- Front frame of the screen on a rehabilitation trainer: it holds the touch panel and closes the case.
- Datum: the centre of its front face.
- Panel: 218 × 156 × 6 mm, 380 g, with a visible picture of 210 × 146 mm.
- Case: folded from 2 mm sheet, 240 × 188 mm outside, its front edge 6.5 mm behind the datum.
- Tapping screws of 2.9 mm come through the case 13 mm behind the datum. There are three in each side, at 53 and 15 mm below centre and 61 mm above; two on top, 75 mm either side; and two below, 100 mm either side. Those in the sides reach 9.5 mm in from the outside.
- Fingers touch it all day, and it is wiped with disinfectant.
- 400 a year.

At 400 a year a mould for one frame is hard to justify, so I mill it from ABS plate, which also takes tapping screws well.

The front is a 6 mm lip of the case's full size, 240 × 188 mm, and it hides the cut edge of the sheet. Behind it the frame steps in by 2.3 mm all round and slides into the case, 22 mm deep in all, so the screws meet solid plastic. It measures 235.4 × 183.4 mm there, which leaves 0.3 mm a side. A step of 2 mm would give 236 × 184 mm, exactly the case's inside, and leave nothing for paint or for the tolerance of the folds.

The panel drops in from behind into a 220 × 158 mm pocket, 1 mm larger all round. It is glued against a 2.5 mm front web that laps it by 4 mm at the sides and 5 mm above and below, just up to the picture.

That leaves side walls 7.7 mm thick, and the screws end 0.5 mm short of the pocket, or 0.2 mm where they pull the sheet against the frame. The pilot holes are 2.3 mm. The front's outer edge is rounded to 2 mm for fingers and cloths. The edge round the picture, which fingers meet most, would be sharp from the cutter, so it is rounded to 1 mm, well within the 2.5 mm web. The rest of the front is plain, as even a shallow hole would catch dirt there.

The part in CadQuery (millimetres):

```python
"""Bezel. x points to the viewer and z up; the centre of the front face lies at (88, 0, 49)."""

import cadquery as cq

LEFT, RIGHT = -1, 1
SIDES = (LEFT, RIGHT)
SCREEN_W, SCREEN_LOW, SCREEN_HIGH, SCREEN_FRONT, BEZEL_T, BEZEL_LIP = 240, -45, 143, 88, 22, 6
SCREEN_MID = (SCREEN_LOW + SCREEN_HIGH) / 2
PICTURE, PANEL, PANEL_LAP, BEZEL_EDGE, PICTURE_EDGE = (210, 146), (218, 156, 6), 2.5, 2, 1
CASE_T, CASE_GAP = 2, 0.3  # the gap, on each side, is for paint and the tolerance of the folds
CASE_SCREW_X = 75
CHEEK_SCREWS = (-4, 34, 110)
CLIP_Y = 75
CORNER_PAD_Y = 100


def rounded_block(width, height, radius, back, front):
    """A block with rounded corners, from back to front along x, centred on the screen."""
    return (
        cq.Workplane("YZ", origin=(back, 0, SCREEN_MID))
        .rect(width, height)
        .extrude(front - back)
        .edges("|X")
        .fillet(radius)
    )


height, back = SCREEN_HIGH - SCREEN_LOW, SCREEN_FRONT - BEZEL_T
lip = rounded_block(SCREEN_W, height, 8, SCREEN_FRONT - BEZEL_LIP, SCREEN_FRONT)
lip = lip.faces(">X").edges().fillet(BEZEL_EDGE)
inset = 2 * (CASE_T + CASE_GAP)
bezel = (
    lip.union(rounded_block(SCREEN_W - inset, height - inset, 6, back, SCREEN_FRONT - BEZEL_LIP))
    .cut(rounded_block(PANEL[0] + 2, PANEL[1] + 2, 3.5, back - 1, SCREEN_FRONT - PANEL_LAP))
    .cut(rounded_block(*PICTURE, 3.5, back - 1, SCREEN_FRONT + 1))
)

# the front edges of the picture opening
y, z = PICTURE[0] / 2 + 1, PICTURE[1] / 2 + 1
opening = cq.selectors.BoxSelector(
    (SCREEN_FRONT - 1, -y, SCREEN_MID - z), (SCREEN_FRONT + 1, y, SCREEN_MID + z)
)
bezel = bezel.faces(">X").edges(opening).fillet(PICTURE_EDGE)

# screw holes: through both cheeks, blind at the clips and the corner pads
cheek_holes = (
    cq.Workplane("XZ")
    .pushPoints([(CASE_SCREW_X, z) for z in CHEEK_SCREWS])
    .circle(2.3 / 2)
    .extrude(SCREEN_W / 2 + 1, both=True)
)
clip_holes = (
    cq.Workplane("XY", origin=(0, 0, SCREEN_HIGH - 13))
    .pushPoints([(CASE_SCREW_X, side * CLIP_Y) for side in SIDES])
    .circle(2.3 / 2)
    .extrude(14)
)
pad_holes = (
    cq.Workplane("XY", origin=(0, 0, SCREEN_LOW - 1))
    .pushPoints([(CASE_SCREW_X, side * CORNER_PAD_Y) for side in SIDES])
    .circle(2.3 / 2)
    .extrude(14)
)

result = bezel.cut(cheek_holes).cut(clip_holes).cut(pad_holes)
```
